While a robotic fish is being balanced in water, trial weights of a few grams hang from it on a thread. It needs a small fixed point for that thread.

Datum: X from the nose, Z from the centre line, on the middle plane.

- It is held in a hole 1.5 mm wide and 6 deep, going up from the keel's underside at X 84.6, Z -35.2.
- Ahead of it a rounded lump ends at X 84, near Z -42. It is lowest at X 80, Z -45.8.
- Behind it a second lump starts at X 85.7 near Z -37.5. Its underside falls away aft through X 87.8, Z -42.7 to X 90, Z -44.2, and is lowest at X 95, Z -45.1.
- The thread must hang clear below both lumps and not slip off.
- It stays on the fish. If it strikes the tank's floor it should give way, not break the keel.
- Fresh water. Five a year.

Only 1.7 mm lie between the two lumps, so this is a wire, 1.4 mm thick. Soft stainless 316 resists the water and can be bent back after a knock. Taking a yield of 250 N/mm², it folds at about 250 × 0.457 / 13.8 = 8 N sideways on its end. The tank's floor pushes upward, 5.3 mm aft of the shank, and starts to fold it at about 250 × 0.457 / 5.3 = 22 N. But once the end has risen by about 0.5 mm, its tip, at X 91, Z -45.6, meets the underside of the rear lump, which passes the rest of the push up into the keel. So struck from straight below, the hook as drawn does not give way as it should. Its leg must grow from 6.4 to 10 mm: then the end can rise by about 3 mm, at less than 20 N. Either way the wire passes at most 114 N mm into its hole. With the 8 N of the sideways push this makes about 6 × 114 / (1.4 × 6²) + 4 × 8 / (1.4 × 6) = 17 N/mm² on the wall, which the keel's ABS stands.

The straight shank is 8 mm: 6 in the hole and 2 below it. Then the wire leans aft by 26° on a 12 mm radius, which carries it past the front lump and along the falling face of the rear one. A straight leg of 6.4 mm brings it below both.

The end turns back by 190° on a centre-line radius of 1.4, leaving an eye 1.4 mm wide inside, and finishes with 1 mm of straight wire. The thread slips in from above and settles at the bottom of the turn. All bends lie in one plane, so a simple bending jig makes it.

CAD program (build123d, mm):

```python
"""Trim hook."""

from build123d import *

REAR_SEAT = (88.4, -35.2)
HOOK_D, HOOK_X, HOOK_DEPTH = 1.4, 84.6, 6  # wire between the weights, glued in the keel: trial weights hang from it on a thread while the fish is trimmed
HOOK_SHANK, HOOK_LEAN, HOOK_LEAN_R, HOOK_LEG, HOOK_CURL, HOOK_CURL_R, HOOK_END = 8, 26, 12, 6.4, 190, 1.4, 1
HOOK_TOP = REAR_SEAT[1] + HOOK_DEPTH

with BuildPart() as hook:
    with BuildLine(Plane.XZ) as path:
        Line((HOOK_X, HOOK_TOP), (HOOK_X, HOOK_TOP - HOOK_SHANK))
        lean = JernArc((HOOK_X, HOOK_TOP - HOOK_SHANK), (0, -1), HOOK_LEAN_R, HOOK_LEAN)
        leg = PolarLine(lean @ 1, HOOK_LEG, HOOK_LEAN - 90)
        curl = JernArc(leg @ 1, leg % 1, HOOK_CURL_R, HOOK_CURL)
        PolarLine(curl @ 1, HOOK_END, HOOK_LEAN + HOOK_CURL - 90)
    with BuildSketch(Plane.XY.offset(HOOK_TOP)):
        with Locations((HOOK_X, 0)):
            Circle(HOOK_D / 2)
    sweep(path=path.wire())

result = hook.part
```
